- **Job:** front bearing and mounting for the pinion that turns a scale's pointer.
- **Datum:** the pinion's axis, and the plane where the part meets the case.
- **Case:** two round seats, 7 mm across, 15 mm left and right of the axis. Each has a 3.4 mm hole for an M3 screw from the front; 4.2 mm of screw reaches past the seat. Elsewhere the case wall is 2 mm further forward.
- **Pinion shaft:** 1.5 mm journal.
- **Rear bearing bridge:** 0.91 mm steel, 20 mm wide and 33 mm high over its feet. The feet lie on the plate's rear face, with 2.1 mm holes 12 mm above and below the axis.
- **Load:** about 5 N at the pinion for an instant, estimated; almost nothing otherwise.
- **Conditions:** indoors, oiled once.
- **Quantity:** 20,000 a year.

Two seats lie on a horizontal line and two bridge feet on a vertical one, so the plate is a cross: an upright 20 × 33 mm, the size of the bridge, and an arm 44 × 14 mm over the seats. Corners are rounded to 2 mm for the blanking die.

It is low-carbon steel, 1.9 mm thick, zinc plated. The thickness gives the journal a bearing longer than its diameter. That hole is drilled to 1.6 mm, since a punched hole this small and deep would be rough.

The screws come from the front, so the plate carries the M3 threads. Collars pushed out 1.2 mm to the rear make the thread 3.1 mm long, about one diameter, without a nut to hold inside the case. They stand outside the bridge's 20 mm width. Two 2.1 mm holes take the rivets that join plate and bridge.

CAD program (CadQuery, mm):

```python
"""Pinion plate.

The origin is on the pinion's axis, in the rear face, where the bridge's feet lie.
Z points forward, and the plate meets the case at z = 1.9.
"""

import cadquery as cq

M3 = 3
PIN_HOLE = 1.6
DIMPLE_PITCH = 30
PLATE_T, PLATE_W, PLATE_H, PLATE_ARM, PLATE_COLLAR_H = 1.9, 44, 33, 14, 1.2
BRIDGE_W = 20
RIVET_HOLE = 2.1
RIVET_PITCH = 24

outline = (
    cq.Workplane("XY")
    .box(BRIDGE_W, PLATE_H, PLATE_T, centered=(True, True, False))
    .union(
        cq.Workplane("XY").box(PLATE_W, PLATE_ARM, PLATE_T, centered=(True, True, False))
    )
    .edges("|Z")
    .fillet(2)
)

collars = (
    cq.Workplane("XY")
    .rarray(DIMPLE_PITCH, 1, 2, 1)
    .circle((M3 + PLATE_T) / 2)
    .extrude(-PLATE_COLLAR_H)
)

plate = (
    outline.union(collars)
    .faces(">Z")
    .workplane(origin=(0, 0, 0))
    .hole(PIN_HOLE)
    .faces(">Z")
    .workplane(origin=(0, 0, 0))
    .rarray(1, RIVET_PITCH, 1, 2)
    .hole(RIVET_HOLE)
    .faces(">Z")
    .workplane(origin=(0, 0, 0))
    .rarray(DIMPLE_PITCH, 1, 2, 1)
    .hole(M3)
)

result = plate
```
